This flange closes an ISO 3669 CF40 port (69.9 mm across, six M6 bolts on a 58.7 mm circle, copper gasket in a 48.3 mm recess, flange 12 to 13 mm thick) and carries eight electrical terminals and a central steel post, all with a helium leak rate below 1 × 10⁻¹⁰ mbar·l/s, also after bakes at 400 °C. Measured up from the sealing face, the terminals' thin Kovar cups, 7.14 mm across with a 1 mm outside corner radius and a 4.5 mm hole in the floor, stand at 9 mm, equally spaced on a 25.4 mm circle, and the post's 10.9 mm end stands at 4 mm. A 1.5 mm pin at 1000 V DC runs down the axis of each cup into the vacuum, the post takes 200 N sideways at 69.5 mm, and 1,000 flanges are needed a year.

The flange must seal on copper, hold nine pieces and keep live pins off the metal. I choose 304L, turned from bar and then drilled and milled; its low carbon content suits furnace brazing.

- **Gasket side:** the recess is 1.25 mm deep, with a 41.9 mm knife edge 0.65 mm below the face. Two radial grooves, as deep as the recess, let helium reach the gasket in a leak test.
- **Cup seats:** 7.2 mm across, in a flange 12.5 mm thick, so 3.5 mm deep. The gap is 0.03 mm a side because steel outgrows Kovar at brazing heat. The floor's corner has the cup's 1 mm radius, so no gas pocket is left under it.
- **Pin holes:** 4.5 mm, which leaves 1.5 mm of vacuum round each pin.
- **Post seat:** 11 mm across, 8.5 mm deep and blind. It leaves 2.75 mm of steel above the recess, so the post adds no leak path.
- **Bolt holes:** 6.8 mm for M6.

The model, in CadQuery:

```python
"""Flange. Sealing face on z = 0, looking down."""

from math import radians, tan
import cadquery as cq

FLANGE_D, FLANGE_T = 69.9, 12.5
RIM_CHAMFER = 0.7
LOWER_CHAMFER_H, LOWER_CHAMFER_W = 1.5, 0.8
BOLTS, BOLT_CIRCLE, BOLT_HOLE = 6, 58.7, 6.8
HOLE_CHAMFER = 0.3
RECESS_D, RECESS_DEPTH = 48.3, 1.25  # centres the CF40 copper gasket
KNIFE_D, KNIFE_DEPTH = 41.9, 0.65  # knife edge, sunk below the face
KNIFE_FLANK, KNIFE_BACK = 20, 70  # degrees from the face, outside and inside the tip
GROOVE_W, GROOVE_DEPTH, GROOVE_ANGLE = 2, RECESS_DEPTH, 30  # two leak-test grooves, open behind the gasket
PINS, PIN_CIRCLE = 8, 25.4
PIN_HOLE = 4.5  # leaves 1.5 of vacuum round each pin
SEAT_D, SEAT_DEPTH, SEAT_CORNER = 7.2, 3.5, 1  # rounded like the cup, so that no gas is trapped under it
POST_SEAT_D, POST_SEAT_DEPTH = 11, 8.5  # blind, so that it adds no leak path
SEAT_CHAMFER = 0.2  # leads piece and filler into each seat
GAP = 0.05  # tolerance in height for finding the floors of the cup seats
KNIFE_H = RECESS_DEPTH - KNIFE_DEPTH
RECESS = [(0, RECESS_DEPTH), (KNIFE_D / 2 - KNIFE_H / tan(radians(KNIFE_BACK)), RECESS_DEPTH),
          (KNIFE_D / 2, KNIFE_DEPTH), (KNIFE_D / 2 + KNIFE_H / tan(radians(KNIFE_FLANK)), RECESS_DEPTH),
          (RECESS_D / 2, RECESS_DEPTH), (RECESS_D / 2, 0)]

r = FLANGE_D / 2
flange = (
    cq.Workplane("XZ")
    .polyline([*RECESS, (r - LOWER_CHAMFER_W, 0), (r, LOWER_CHAMFER_H), (r, FLANGE_T - RIM_CHAMFER),
               (r - RIM_CHAMFER, FLANGE_T), (0, FLANGE_T)])
    .close()
    .revolve(360, (0, 0, 0), (0, 1, 0))
)

# Bolt holes, chamfered at both ends, and pin holes, chamfered at the recess
flange = (
    flange.copyWorkplane(cq.Workplane("XY", origin=(0, 0, FLANGE_T)))
    .polarArray(BOLT_CIRCLE / 2, 0, 360, BOLTS)
    .hole(BOLT_HOLE)
    .edges(cq.selectors.RadiusNthSelector(0))
    .chamfer(HOLE_CHAMFER)
    .polarArray(PIN_CIRCLE / 2, 0, 360, PINS)
    .hole(PIN_HOLE)
    .edges(cq.selectors.RadiusNthSelector(0))
    .edges("<Z")
    .chamfer(HOLE_CHAMFER)
)

# Seats for the post and the cups
flange = (
    flange.copyWorkplane(cq.Workplane("XY", origin=(0, 0, FLANGE_T)))
    .pushPoints([(0, 0)])
    .cskHole(POST_SEAT_D, POST_SEAT_D + 2 * SEAT_CHAMFER, 90, POST_SEAT_DEPTH)
    .polarArray(PIN_CIRCLE / 2, 0, 360, PINS)
    .cskHole(SEAT_D, SEAT_D + 2 * SEAT_CHAMFER, 90, SEAT_DEPTH)
)
floors = flange.edges("%CIRCLE").filter(lambda e: abs(e.Center().z - (FLANGE_T - SEAT_DEPTH)) < GAP)
flange = floors.edges(cq.selectors.RadiusNthSelector(-1)).fillet(SEAT_CORNER)

grooves = (
    cq.Workplane("XY")
    .polarArray((FLANGE_D + RECESS_D) / 4, GROOVE_ANGLE, 360, 2)
    .slot2D((FLANGE_D - RECESS_D) / 2 + GROOVE_W, GROOVE_W)
    .extrude(GROOVE_DEPTH)
)

result = flange.cut(grooves)
```
